Design the deck that carries a nigiri machine's drive above its table indexer. Datum: table axis, x right, y rear, mm.

- Below: M6 spacers at (±128, −20), (±128, 128), (−60, 295), (25, 300); 8 mm pins at (±128, 60).
- Bearing housings at (0, 0) and (82.5, 242.3): M4 screws at 90, 210, 330° and 4 mm pins at 0, 180°, radius 20.5. Their 15 mm shafts, with circlips, pass down through the deck.
- Gearbox: M5 feet at x −80, −40, 102 (y 154) and −80, 15 (y 191); 4 mm pins at (±60, 154).
- Motor at (−9.5, 242.3): its 52 mm pinion lifts out upwards; M5 screws at (±33, ±14), pins at (±33, 0) from its axis.
- Press rods, 10 mm, tapped M5 at the foot, at (131, 161) and (131, 185), to stand true unadjusted.
- Table ramp: M4 at radius 86, angles −10, 50, 130, 190°.
- 10 mm bush at (37.1, 114.1); 11 mm hose passing at (−108, 216).

Tooth forces on the housings up to about 300 N in a jam. Damp kitchen. 500 a year.

Nearly everything here is a hole in the right place, so the deck is a flat 4 mm plate of 304, laser-cut. Stainless needs no coating that would change the bores.

The locating holes and seats are milled in one set-up, because they place the drives relative to the table. Base plate, gearbox and motor plate each bring two pins. The right one enters a close hole. The left one enters a slot 1.5 mm longer than wide, so scatter in pin spacing does not matter. The housings' own pins are pressed into the deck.

The press rods stand in seats 10.02 mm wide and 2 mm deep, which fix their position before the screws are tightened. A 54 mm hole lets the 52 mm pinion lift out. M5 threads get five turns in 4 mm.

The left rear corner is cut away to clear the hose. Six windows take out about 0.7 kg.

The model, in CadQuery:

```python
"""Gear deck."""

from math import cos, radians, sin, sqrt
import cadquery as cq

POCKETS = 10
INDEX = 360 / POCKETS
RAMP_SCREWS = [(86 * cos(radians(a)), 86 * sin(radians(a))) for a in (-10, 50, 130, 190)]
PLATE_T = 4
WALL_T = 3
WALL_Y, FRONT_T, GAP, REAR_T = 143, 16, 24, 10  # food wall, then the gearbox: plate, room, plate
FRONT_PLATE_Y = WALL_Y + WALL_T
GAP_Y = FRONT_PLATE_Y + FRONT_T
REAR_PLATE_Y = GAP_Y + GAP
DECK_SPACERS = [(-128, -20), (128, -20), (-128, 128), (128, 128), (-60, 295), (25, 300)]
DECK_DOWELS, FOOT_DOWELS, HOUSING_DOWELS = [(-128, 60), (128, 60)], (-60, 60), [(-20.5, 0), (20.5, 0)]  # locate deck, gearbox and bearing housings
DECK_WINDOWS = [(-117, -36, 2, 56), (36, 117, 2, 56), (-44, 18, 38, 134), (-116, -66, 70, 134), (66, 116, 70, 134), (45, 128, 276, 302)]
FRONT_FEET, REAR_FEET = (-80, -40, 102), (-80, 15)  # x of the screws under each bearing plate
FORM_X = 30
FORM_Z = 188
WHEEL_MODULE, WHEEL_TEETH, CAM_PINION_TEETH = 1.25, 120, 20
DRIVE_MODULE = 2
DRIVE_TEETH = 68
PINION_TEETH = 24
DOWEL_FIT = 0.02
DOWEL_SLOT = 1.5


def polar(r, angle, about=(0, 0)):
    return about[0] + r * cos(radians(angle)), about[1] + r * sin(radians(angle))


def leg(hypotenuse, side):
    return sqrt(hypotenuse ** 2 - side ** 2)


CAM_Z = FORM_Z - 70
CAM_X = FORM_X + leg(WHEEL_MODULE * (WHEEL_TEETH + CAM_PINION_TEETH) / 2, FORM_Z - CAM_Z)
GENEVA_C = 120
DRIVER_ANGLE = 90 - INDEX / 2
DRIVER = polar(GENEVA_C, DRIVER_ANGLE)
UPRIGHT = (CAM_X, DRIVER[1] + leg(DRIVE_MODULE * DRIVE_TEETH, CAM_X - DRIVER[0]))
MAIN_MOTOR = (UPRIGHT[0] - DRIVE_MODULE * (DRIVE_TEETH + PINION_TEETH) / 2, UPRIGHT[1])
HOUSING_SCREWS = [polar(20.5, a) for a in (90, 210, 330)]
MAIN_PLATE = dict(screws=[(u, v) for u in (-33, 33) for v in (-14, 14)], screw=5, dowels=[(-33, 0), (33, 0)])  # the motor's plate, screwed on from above; its holes are measured from the motor's axis
PINION_PASS = 54
ROD_X = 131
ROD_Y = (161, 185)
ROD_D = 10
ROD_SEAT_D, ROD_SEAT_DEPTH = ROD_D + DOWEL_FIT, 2  # bored in the gear deck: the rods' seats put the mould over its pocket


def panel(u0, u1, v0, v1, r):
    return (
        cq.Workplane("XY")
        .box(u1 - u0, v1 - v0, PLATE_T, centered=False)
        .edges("|Z")
        .fillet(r)
        .translate((u0, v0, 0))
    )


def moved(points, by):
    return [(u + by[0], v + by[1]) for u, v in points]


MAIN_PLATE_SCREWS, MAIN_PLATE_DOWELS = (moved(MAIN_PLATE[holes], MAIN_MOTOR) for holes in ("screws", "dowels"))
PLATE_FEET = [(x, FRONT_PLATE_Y + FRONT_T / 2) for x in FRONT_FEET] + [(x, REAR_PLATE_Y + REAR_T / 2) for x in REAR_FEET]
SPINDLE_DOWELS, GEARBOX_DOWELS = HOUSING_DOWELS + moved(HOUSING_DOWELS, UPRIGHT), [(x, FRONT_PLATE_Y + FRONT_T / 2) for x in FOOT_DOWELS]
DECK_PAIRS = [(*DECK_DOWELS, 8 + DOWEL_FIT), (*GEARBOX_DOWELS, 4 + DOWEL_FIT), (*MAIN_PLATE_DOWELS, 4 + DOWEL_FIT)]
RODS = [(ROD_X, y) for y in ROD_Y]


def make_gear_deck():
    """The partition over the indexer: carries both upright bearings, the main motor and the gearbox.."""
    deck = (
        cq.Workplane("XY", origin=(0, 0, PLATE_T))
        .polyline([(-140, -35), (140, -35), (140, 312), (-75, 312), (-97, 200), (-140, 200)])
        .close()
        .extrude(-PLATE_T)
        .edges("|Z")
        .fillet(8)
        .pushPoints(DECK_SPACERS).hole(6.6)
        .pushPoints([(0, 0), UPRIGHT]).hole(26)
        .pushPoints([MAIN_MOTOR]).hole(PINION_PASS)
        .pushPoints(MAIN_PLATE_SCREWS).hole(MAIN_PLATE["screw"])
        .pushPoints(HOUSING_SCREWS + moved(HOUSING_SCREWS, UPRIGHT)).hole(4.3)
        .pushPoints(PLATE_FEET + RODS).hole(5.5)
        .pushPoints(RODS).hole(ROD_SEAT_D, ROD_SEAT_DEPTH)
        .pushPoints(RAMP_SCREWS).hole(4)
        .pushPoints([DRIVER]).hole(10)
        .pushPoints(SPINDLE_DOWELS).hole(4 - DOWEL_FIT)
    )
    for slot, hole, d in DECK_PAIRS:
        deck = (
            deck.pushPoints([hole]).hole(d)
            .pushPoints([slot]).slot2D(d + DOWEL_SLOT, d).cutBlind(-PLATE_T)
        )
    for window in DECK_WINDOWS:
        deck = deck.cut(panel(*window, 10))
    return deck


result = make_gear_deck()
```
